- Hides the gear mesh between two swinging eyepiece housings, from above and from the front.
- Datum: the microscope body's flat sloping face; x across, y up the slope, z off the face, origin midway between the pivots.
- Fixing point: one M2.5 thread in the face at (0, -38.5).
- Pivots: 38 mm flanges turning on axes that lean outward 6 degrees and pass through x = ±26.1 at z = 5.8.
- Beneath: gear sectors, their tops at z = 6.0 on the centreline and falling 0.105 mm per mm outward.
- Above: the housings' rims sweep over at z = 8.5 on the centreline, with the same fall.
- It may touch neither. Load: a fingertip.
- Visible, next to black paint. 4,000 a year.

There are 2.5 mm between the gears and the sweeping rims, and both surfaces fall away at 6 degrees each side. A flat plate high enough to clear the gears in the middle would hit the rims further out. So I fold 1 mm steel sheet: a level strip 9 mm wide along the centre, and a wing each side bent down 6 degrees. The wings run about 0.8 mm above the gears and 0.7 mm under the rims.

Round each pivot flange the wing is cut away with 0.7 mm to spare. The front edges fold down to the body's face to close the view of the gears. The middle one folds again into a foot for the screw. Narrow gaps separate the three front flaps, since they bend along different lines.

In the middle of the back edge a tab, 8 mm wide, folds down to the body's face and holds that end up. Held at the front alone, the plate would touch the gears under a fingertip. Over the mesh the tooth tips leave it only 0.3 mm, and 5 N on the back edge, 51 mm behind the 7.4 mm wide middle flap, bends that flap enough to lower the strip by 0.4 mm. With both ends resting, 10 N halfway along bends the plate by less than 0.15 mm. The tab's bend starts behind the edge, so the tab stands almost 2 mm clear of the swinging teeth.

At this volume laser cutting and forming need no blanking die. Paint matches the plate to the body.

The model, in CadQuery:

```python
"""Centre plate."""

from math import asin, cos, radians, sin, tan
import cadquery as cq

CLEAR = {2: 2.4, 2.5: 2.9, 3: 3.4}
LEAN, VIEW = 6, 45
FOCUS_Z = -152
BEND_Z, ARM = 55, 18.7  # height of the axis's bend, and from the deflecting prism to the prism cover
GLASS = 1.517
PRISM_APERTURE = 14
PRISM_Z = BEND_Z + PRISM_APERTURE / 2
FACE_H = 29.7
PIVOT_FLANGE = 38
PLATE_T, PLATE_BEND, PLATE_H, PLATE_STRIP, PLATE_WING = 1, 1, 6.4, 4.5, 27.5
PLATE_FRONT, PLATE_FOOT, PLATE_SCREW, PLATE_GAP = -33.5, -42.5, -38.5, 0.8
PLATE_BACK, PLATE_EAR, PLATE_TAB = 18, 11, 4
PRISM_PATH = PRISM_APERTURE * (1 + 0.5 / cos(radians(VIEW)))
ENTRY_X = (PRISM_Z - FOCUS_Z) * tan(radians(LEAN))
EXIT_X = ENTRY_X + PRISM_PATH * tan(asin(sin(radians(LEAN)) / GLASS))

s, c = sin(radians(LEAN)), cos(radians(LEAN))
WING = cq.Plane(
    origin=(PLATE_STRIP, 0, PLATE_H + PLATE_T / 2), xDir=(c, 0, -s), normal=(s, 0, c)
)  # the right wing's middle plane, from its bend
WING_PIVOT = WING.toLocalCoords(
    cq.Vector(EXIT_X + ARM * s, 0, PRISM_PATH - PRISM_APERTURE / 2 + ARM * c - FACE_H)
).x

h, edge = PLATE_H + PLATE_T / 2, PLATE_FRONT + PLATE_T + PLATE_BEND + 1
inner, outer = PLATE_BEND, PLATE_BEND + PLATE_T  # radii of the sheet's bends
bend_x = PLATE_STRIP - (PLATE_BEND + PLATE_T / 2) * tan(radians(LEAN / 2))
tip_top = WING.toWorldCoords((PLATE_WING, 0, PLATE_T / 2))
tip_bottom = WING.toWorldCoords((PLATE_WING, 0, -PLATE_T / 2))

# the top of the plate, with the right wing
top = (
    cq.Workplane("XZ", origin=(0, edge, 0))
    .moveTo(0, PLATE_H + PLATE_T)
    .lineTo(bend_x, PLATE_H + PLATE_T)
    .tangentArcPoint((outer * s, -outer * (1 - c)))
    .lineTo(tip_top.x, tip_top.z)
    .lineTo(tip_bottom.x, tip_bottom.z)
    .lineTo(bend_x + inner * s, PLATE_H - inner * (1 - c))
    .tangentArcPoint((-inner * s, inner * (1 - c)))
    .lineTo(0, PLATE_H)
    .close()
    .extrude(-(PLATE_BACK - edge))
)

# the wing's front flange
flange = (
    cq.Workplane(
        cq.Plane(origin=WING.toWorldCoords((PLATE_GAP, 0, 0)), xDir=(0, 1, 0), normal=WING.xDir)
    )
    .moveTo(edge, PLATE_T / 2)
    .lineTo(PLATE_FRONT + outer, PLATE_T / 2)
    .tangentArcPoint((-outer, -outer))
    .lineTo(PLATE_FRONT, -2 * h)
    .lineTo(PLATE_FRONT + PLATE_T, -2 * h)
    .lineTo(PLATE_FRONT + PLATE_T, -PLATE_T / 2 - inner)
    .tangentArcPoint((inner, inner))
    .lineTo(edge, -PLATE_T / 2)
    .close()
    .extrude(PLATE_WING - PLATE_GAP)
)

# the middle strip, down to the foot
strip = (
    cq.Workplane("YZ")
    .moveTo(edge, PLATE_H + PLATE_T)
    .lineTo(PLATE_FRONT + outer, PLATE_H + PLATE_T)
    .tangentArcPoint((-outer, -outer))
    .lineTo(PLATE_FRONT, PLATE_T + inner)
    .tangentArcPoint((-inner, -inner))
    .lineTo(PLATE_FOOT, PLATE_T)
    .lineTo(PLATE_FOOT, 0)
    .lineTo(PLATE_FRONT + PLATE_T - outer, 0)
    .tangentArcPoint((outer, outer))
    .lineTo(PLATE_FRONT + PLATE_T, PLATE_H - inner)
    .tangentArcPoint((inner, inner))
    .lineTo(edge, PLATE_H)
    .close()
    .extrude(PLATE_STRIP - PLATE_GAP)
)

# the tab that rests the back edge on the body's face; its bend starts behind the edge, clear of the gears
tab = (
    cq.Workplane("YZ")
    .moveTo(PLATE_BACK - 1, PLATE_H + PLATE_T)
    .lineTo(PLATE_BACK, PLATE_H + PLATE_T)
    .tangentArcPoint((outer, -outer))
    .lineTo(PLATE_BACK + outer, 0)
    .lineTo(PLATE_BACK + inner, 0)
    .lineTo(PLATE_BACK + inner, PLATE_H - inner)
    .tangentArcPoint((-inner, inner))
    .lineTo(PLATE_BACK - 1, PLATE_H)
    .close()
    .extrude(PLATE_TAB)
)

below = cq.Workplane("XY").rect(200, 200).extrude(-4 * h)

# wing clearance
pivot_room = (
    cq.Workplane(WING)
    .moveTo(WING_PIVOT, 0)
    .circle(PIVOT_FLANGE / 2 + 0.7)
    .extrude(PLATE_T, both=True)
)
ear_room = (
    cq.Workplane(WING)
    .moveTo(PLATE_EAR, 0)
    .rect(PLATE_WING, PLATE_BACK + 1, centered=False)
    .extrude(PLATE_T, both=True)
)

screw = cq.Workplane("XY").moveTo(0, PLATE_SCREW).circle(CLEAR[2.5] / 2).extrude(PLATE_T)

plate = (
    top.union(flange)
    .union(strip)
    .union(tab)
    .cut(below)
    .cut(pivot_room)
    .cut(ear_room)
    .mirror("YZ", union=True)
    .cut(screw)
)

result = plate
```
